A circuit board passes through a window in the bulkhead of our IP51 meter case, to bring its signal terminals outside. Please design the dust seal for that window. It works from inside the case and sees no motion after assembly.

Datum: the meter's centreline (x), the wall (z), and the bulkhead's flat inner face for depth. The window runs from x −11.1 to 31.1 and z 33 to 45, with small notches along its lower edge down to z 30.7. The board's tongue passes through it from x −10.8 to 30.8, between z 33 and 34.6. Its connector is soldered on after the seal has been slid onto the tongue. Board, seal and connector then go into the case together, the connector through the window from inside.

Inside, the board widens into shoulders 2 mm from the bulkhead. A ledge on the bulkhead overhangs at z 46, and insulating fins below reach up to z 22.

We need 50,000 a year.

The seal must close on a board edge and a flat wall with almost no force, which suits soft foam. It is die cut from self-adhesive sheet and sticks to the bulkhead, so it needs no clamping.

The slot is 40.8 x 0.8 mm for a tongue of 41.6 x 1.6 mm. The foam is therefore pressed back 0.4 mm on every side and grips the board all round. A closed slot is possible because the connector is fitted afterwards.

The outline is 50 x 19 mm. It overlaps the window by 3.9 mm at each side and by 3.7 mm below the notches. Above, the ledge leaves room for only 1 mm of overlap, so the sheet runs right up to it. The lower edge, at z 27, stays 5 mm above the fins.

Foam 1.5 mm thick fits the 2 mm between bulkhead and board shoulders with 0.5 mm to spare, so the shoulders don't push on it.

The part in OpenSCAD (millimetres):

```openscad
// Port seal. Closes the bulkhead's window round the port board's tongue.
// Drawn flat: y here is the distance from the wall (the brief's z), and the top face sticks to the bulkhead.

$fn = 96;

RIM = 50;
FLANGE = 4;
// self-adhesive dust seal behind the bulkhead
FOAM_T = 1.5;
FOAM_GRIP = 0.4;
PORT_SEAL = [-15, 35, 27, RIM - FLANGE];  // x0, x1, y0, y1
PCB_T = 1.6;
PORT_Z = 33;
STRIP_AT = [10, 35];
STRIP = [40.6, 7.8, 10];
PORT_TONGUE = [STRIP_AT[0] - STRIP[0] / 2 - 0.5, STRIP_AT[0] + STRIP[0] / 2 + 0.5];  // x0, x1


// A rectangle by its edges.
module span(x0, x1, y0, y1, grow = 0) {
    translate([x0 - grow, y0 - grow])
        square([x1 - x0 + 2 * grow, y1 - y0 + 2 * grow]);
}


linear_extrude(height = FOAM_T)
    difference() {
        span(PORT_SEAL[0], PORT_SEAL[1], PORT_SEAL[2], PORT_SEAL[3]);
        span(PORT_TONGUE[0], PORT_TONGUE[1], PORT_Z, PORT_Z + PCB_T, grow = -FOAM_GRIP);
    }
```
